An open-wound tension spring balances a robot's arm. This part joins the spring's upper end to a rod end and also holds the tube that guides the spring from inside.

Datum: the end of the spring's wire, upward positive.

- Spring: 7 mm wire, 58 mm outside, 10 mm pitch at both ends. About two coils are free to be gripped below the datum.
- Rod end: M12 male, ball centre at +52 mm, shank reaching down to −2 mm, secured by a 6 mm lock nut.
- Guide tube: 18.04 mm outside, with its upper end at −8 mm, pressed in. It runs down inside the spring.
- Pull: 30 to 1,330 N, changing with every arm movement.
- Spatter and dust; 400 a year.

The spring has no hooks, so the plug grips its coils like a screw. The body is 48 mm in diameter, against the spring's 44 mm bore. A helical groove of 10 mm pitch, 43.8 mm at the root and with 45° flanks, takes the wire. It runs the full 26 mm of the body, so two coils share the pull and nothing has to be bent.

Body, groove and bores share one axis, which makes this a lathe part in C45, blackened.

Above the body a 34 mm nose rises to +19 mm. The M12 thread goes through it and gives the rod end 21 mm of engagement, with more thread below for adjustment. The lock nut bears on the nose. From below, an 18 mm bore, 14 mm deep, takes the guide tube as a press fit.

CAD program (CadQuery, mm):

```python
"""Upper plug."""

import cadquery as cq

LEAD_IN = 0.5

SPRING_D = 58
SPRING_WIRE = 7
SPRING_PITCH = 10
SPRING_R = (SPRING_D - SPRING_WIRE) / 2
PLUG_D, PLUG, PLUG_RIM, PLUG_NOSE = 48, 22, 4, 19  # two coils at each end are screwed on a plug
GROOVE_ROOT, GROOVE_TIP = SPRING_D - 2 * SPRING_WIRE - 0.2, 3  # the plugs' groove has flanks at 45 degrees
GUIDE_TUBE_SEAT = 14

plug = (
    cq.Workplane("XY", origin=(0, 0, -PLUG))
    .circle(PLUG_D / 2)
    .extrude(PLUG + PLUG_RIM)
    .faces("|Z")
    .edges()
    .chamfer(LEAD_IN)
    .faces(">Z")
    .workplane()
    .circle(34 / 2)
    .extrude(PLUG_NOSE - PLUG_RIM)
    .faces(">Z")
    .edges()
    .chamfer(LEAD_IN)
    .faces("<Z")
    .workplane()
    .hole(18, GUIDE_TUBE_SEAT)
    .faces("<Z")
    .edges(cq.selectors.RadiusNthSelector(0))
    .chamfer(LEAD_IN)
    .faces(">Z")
    .workplane()
    .hole(12)
)

flank = (PLUG_D + 0.6 - GROOVE_ROOT) / 2 + GROOVE_TIP / 2
helix = cq.Wire.makeHelix(SPRING_PITCH, SPRING_PITCH, SPRING_R)
turn = (
    cq.Workplane("XZ")
    .polyline([
        (GROOVE_ROOT / 2, -GROOVE_TIP / 2),
        ((PLUG_D + 0.6) / 2, -flank),
        ((PLUG_D + 0.6) / 2, flank),
        (GROOVE_ROOT / 2, GROOVE_TIP / 2),
    ])
    .close()
    .sweep(cq.Workplane(obj=helix), isFrenet=True, transition="transformed")
)
for k in range(-3, 3):
    plug = plug.cut(turn.translate((0, 0, k * SPRING_PITCH)))

result = plug
```
